- The power module of a pump's motor drive hangs under a circuit board, above a painted aluminium floor that serves as its heat sink. This part fills the gap and takes the heat down.
- Datum: the floor's upper face, below the module's centre.
- Module: 22 × 38 mm, with its flat cooling face 4 mm above the floor. It has its own thermal pad.
- Two M3 studs rise from the floor on the module's long centre line, 15.5 mm either side of the datum. They pass through module and board, and nuts on top clamp the stack.
- Thermal resistance from face to face: 0.1 K/W at most.
- Surroundings: a closed, dry bay in a pump used in rooms from 10 to 40 °C.
- 4,000 are needed a year.

The gap sets the thickness: 4 mm, so that the nuts press module, spreader and floor together without bending the board. What remains to choose is the metal and the outline.

Aluminium is enough. 5052 conducts about 138 W/m K, so 4 mm under the module's 818 mm², holes deducted, has 0.004 / (138 × 0.000818) = 0.035 K/W. That is a third of what is allowed; copper would cost and weigh more for a gain of a few hundredths of a kelvin per watt.

The floor's paint would undo this. A coat of 0.06 mm at about 0.2 W/m K, under the plate's 928 mm², adds 0.00006 / (0.2 × 0.000928) = 0.32 K/W, nine times the plate's own resistance. So the floor must be masked under the plate before it is painted, over 26 × 47 mm: 2 mm past the plate all round, so that it cannot ride on the paint's edge.

The plate is as wide as the module, 22 mm, but 43 mm long. The extra 2.5 mm at each end gives 13% more area on the floor and leaves 4.3 mm of metal beyond each hole. The holes are 3.4 mm, so the plate drops over both studs.

It is cut from plate by laser, which needs no tool for so simple an outline. Tumbling then takes off the burrs, which would otherwise hold the faces apart.

The model, in CadQuery:

```python
"""Heat spreader. Carries the power module's heat down to the tray."""

import cadquery as cq

CLEAR = {3: 3.4, 4: 4.5, 5: 5.5, 6: 6.6, 8: 9}
TRAY_T = 2
BOARD_POST_L = 10
MODULE_AT = (42, -10)
MODULE_SIZE = (22, 38, 4)
MODULE_STUDS = [(MODULE_AT[0], MODULE_AT[1] + side * 15.5) for side in (-1, 1)]
SPREADER_L, SPREADER_T = 43, BOARD_POST_L - TRAY_T - MODULE_SIZE[2]


def module_block(*size):
    return (
        cq.Workplane("XY")
        .box(*size, centered=(True, True, False))
        .faces(">Z")
        .workplane(origin=(0, 0, 0))
        .pushPoints([(0, z - MODULE_AT[1]) for _, z in MODULE_STUDS])
        .hole(CLEAR[3])
    )


result = module_block(MODULE_SIZE[0], SPREADER_L, SPREADER_T)
```
